This lid closes a motor's terminal box against water jets and leads two cables out toward the shaft, 5,000 a year. From the centre of the box's bare metal face, 83 by 51 mm, M3 threads lie at ±37.5 mm along the shaft and ±21.5 mm across; a 1.5 mm rubber gasket goes between and should be squeezed by a fifth. Wires inside reach 20.7 mm above the face, and the motor body ahead of the box lies 7.5 mm below it. The cables, 13 and 10 mm across (±0.4), run 8.5 and -9.5 mm off the middle, each through a 3 mm thick O-ring, and are gripped by a 55 by 27 mm clamp on two M4 screws 46 mm apart. The lid must be earthed through the box, and may reach 100 °C.

The lid has to conduct, seal and hold two cables, so it is die-cast in A380, with a slide for the cable holes.

Four corner lands stand 1.2 mm proud of the underside. They stop the screws at the right gasket squeeze, 20%, and because they are milled bare they also earth the lid on the box face. The hood has a 2 mm top and 21.2 mm of height inside, just over the wires. Its sides step in at the corners to make room for the lid screws.

The cable outlet stands 12 mm ahead of the box and hangs 5 mm below the lid's foot, which still clears the motor body by 3.7 mm. Each hole has 0.6 mm of play, with a bored recess 4.6 mm wider than the cable. That leaves 2.3 mm for the 3 mm cord, a 23% squeeze. Pockets cored around the holes keep the walls even.

CAD program (CadQuery, mm):

```python
"""Box lid. Z = 0 is its underside, 1.2 above the box's metal face; x points along the shaft toward the cable outlet."""

import math
import cadquery as cq

STOCK = 0.5  # on the cast faces that are machined
DRAFT = 1.5
CLEARANCE = {3: 3.4, 4: 4.5, 5: 5.5}
QUADRANTS = ((1, 1), (-1, 1), (-1, -1), (1, -1))
TAP_DEPTH = {3: 9, 4: 11}  # drilled depth; the clamp's M4 holes run out through the back of the outlet flange, outside the hood
BOX_L = 83
BOX_W = 51
BOX_CORNER = 3
LID_SCREWS = [(sx * 37.5, sy * 21.5) for sx, sy in QUADRANTS]
GASKET_GAP = 1.2
LAND = 11.5
LID_H, LID_FOOT, LID_WALL, LID_EDGE_R = 22, 2.5, 2, 3
HOOD = [(-37.5, 14), (-28, 23.5), (32, 23.5), (35, 18), (43, 18), (48, 23.5)]  # half of the plan, with the screw reliefs
HOOD_ROOM = [(-35.5, 13.2), (-27.2, 21.5), (30.5, 21.5), (33.5, 16), (38, 16)]
OUTLET_W, OUTLET_H, OUTLET_R, OUTLET_BACK, OUTLET_FACE = 55, 27, 4, 47, 53.5
OUTLET_POCKET = [(-15, 11.5), (-15, 8.4), (-5.5, 8.4), (-1.4, 3.8), (2.5, 9), (2.5, 11.5)]
OUTLET_POCKET_L, OUTLET_POCKET_R = 14, 1
OUTLET_CORES = [(17, 8, 5), (-18, 7, 5), (18.5, -6.5, 5), (-18.5, -6.5, 5), (-1.3, -6, 12)]
OUTLET_Z = LID_H - OUTLET_H / 2
CLAMP_SCREW = 23
CABLES = {"Power": (13, 10, 8.5, 33.5), "Feedback": (10, 7, -9.5, 31)}  # jacket, filler, place across the box, length
CABLE_PLAY = 0.6
CABLE_GLAND = 4.6
CABLE_GLAND_L = 3.9


def lean(height, angle=DRAFT):
    """How far a drafted wall moves over that height."""
    return height * math.tan(math.radians(angle))


def both_sides(half):
    """A closed outline from its half on the plus side of y."""
    return [(x, -y) for x, y in half] + half[::-1]


def rounded(points, radius):
    """A sketch through the points, with all its corners rounded."""
    return cq.Sketch().polygon([*points, points[0]]).vertices().fillet(radius)


def octagon(length, width, cut):
    x, y = length / 2, width / 2
    return both_sides([(-x, y - cut), (cut - x, y), (x - cut, y), (x, y - cut)])


def outlet_plane(x):
    return cq.Workplane("YZ", origin=(x, 0, OUTLET_Z))


hood = (
    cq.Workplane("XY")
    .placeSketch(rounded(both_sides([*HOOD, (OUTLET_FACE + 6, HOOD[-1][1])]), 4))
    .extrude(LID_H, taper=DRAFT)
    .faces(">Z")
    .edges()
    .fillet(LID_EDGE_R)
    .cut(outlet_plane(OUTLET_FACE).rect(2 * OUTLET_W, 3 * OUTLET_H).extrude(10))
)

foot = (
    cq.Workplane("XY", origin=(-BOX_L / 2, 0, 0))
    .box(BOX_L / 2 + OUTLET_BACK + 1, BOX_W, LID_FOOT, centered=(False, True, False))
    .edges("|Z and <X")
    .fillet(BOX_CORNER)
)

# the outlet flange leans in from the parting at the lid's foot
low, half = LID_H - OUTLET_H, OUTLET_W / 2
side = [(half - lean(-low, 1), low), (half, 0), (half - lean(LID_H, 1), LID_H)]
front_view = (
    cq.Sketch()
    .polygon([*side, *[(-y, z) for y, z in side[::-1]], side[0]])
    .vertices("<Y or >Y")
    .fillet(OUTLET_R)
)
side_view = (
    cq.Workplane("XZ")
    .polyline([
        (OUTLET_BACK + lean(-low), low),
        (OUTLET_BACK, 0),
        (OUTLET_BACK + lean(LID_H, 1), LID_H),
        (OUTLET_FACE, LID_H),
        (OUTLET_FACE, low),
    ])
    .close()
    .extrude(OUTLET_W, both=True)
)
flange = (
    cq.Workplane("YZ", origin=(OUTLET_BACK, 0, 0))
    .placeSketch(front_view)
    .extrude(OUTLET_FACE - OUTLET_BACK)
    .intersect(side_view)
)

room = (
    cq.Workplane("XY")
    .placeSketch(rounded(both_sides(HOOD_ROOM), 2))
    .extrude(LID_H - LID_WALL, taper=DRAFT + 1)
    .faces(">Z")
    .edges()
    .fillet(1)
)

lid = hood.union(foot).union(flange).cut(room)

# the pockets that keep the walls round the cables even
lid = lid.cut(
    outlet_plane(OUTLET_FACE + STOCK)
    .placeSketch(rounded(OUTLET_POCKET, OUTLET_POCKET_R))
    .extrude(-OUTLET_POCKET_L, taper=DRAFT)
)
for x, y, depth in OUTLET_CORES:
    lid = lid.cut(
        cq.Workplane(
            obj=cq.Solid.makeCone(
                3.2 / 2,
                3.2 / 2 - lean(depth),
                depth,
                cq.Vector(OUTLET_FACE + STOCK, x, OUTLET_Z + y),
                cq.Vector(-1, 0, 0),
            )
        )
    )

# the lands at the four lid screws
lands = (
    cq.Workplane("XY")
    .rect(BOX_L, BOX_W)
    .extrude(-GASKET_GAP)
    .edges("|Z")
    .fillet(BOX_CORNER)
    .cut(
        cq.Workplane("XY")
        .polyline(octagon(BOX_L + 2, BOX_W + 2, LAND + 2))
        .close()
        .extrude(-GASKET_GAP)
    )
)
lid = lid.union(lands).cut(
    cq.Workplane("XY", origin=(0, 0, -GASKET_GAP))
    .pushPoints(LID_SCREWS)
    .circle(CLEARANCE[3] / 2)
    .extrude(GASKET_GAP + LID_FOOT)
)

for d, _, across, _ in CABLES.values():
    face = outlet_plane(OUTLET_FACE).center(across, 0)
    lid = lid.cut(face.circle((d + CABLE_PLAY) / 2).extrude(-(OUTLET_FACE - HOOD_ROOM[-1][0] + 2)))
    face = outlet_plane(OUTLET_FACE).center(across, 0)
    lid = lid.cut(face.circle((d + CABLE_GLAND) / 2).extrude(-CABLE_GLAND_L))

lid = lid.cut(
    outlet_plane(OUTLET_FACE)
    .pushPoints([(CLAMP_SCREW, 0), (-CLAMP_SCREW, 0)])
    .circle(4 / 2)
    .extrude(-TAP_DEPTH[4])
)

result = lid
```
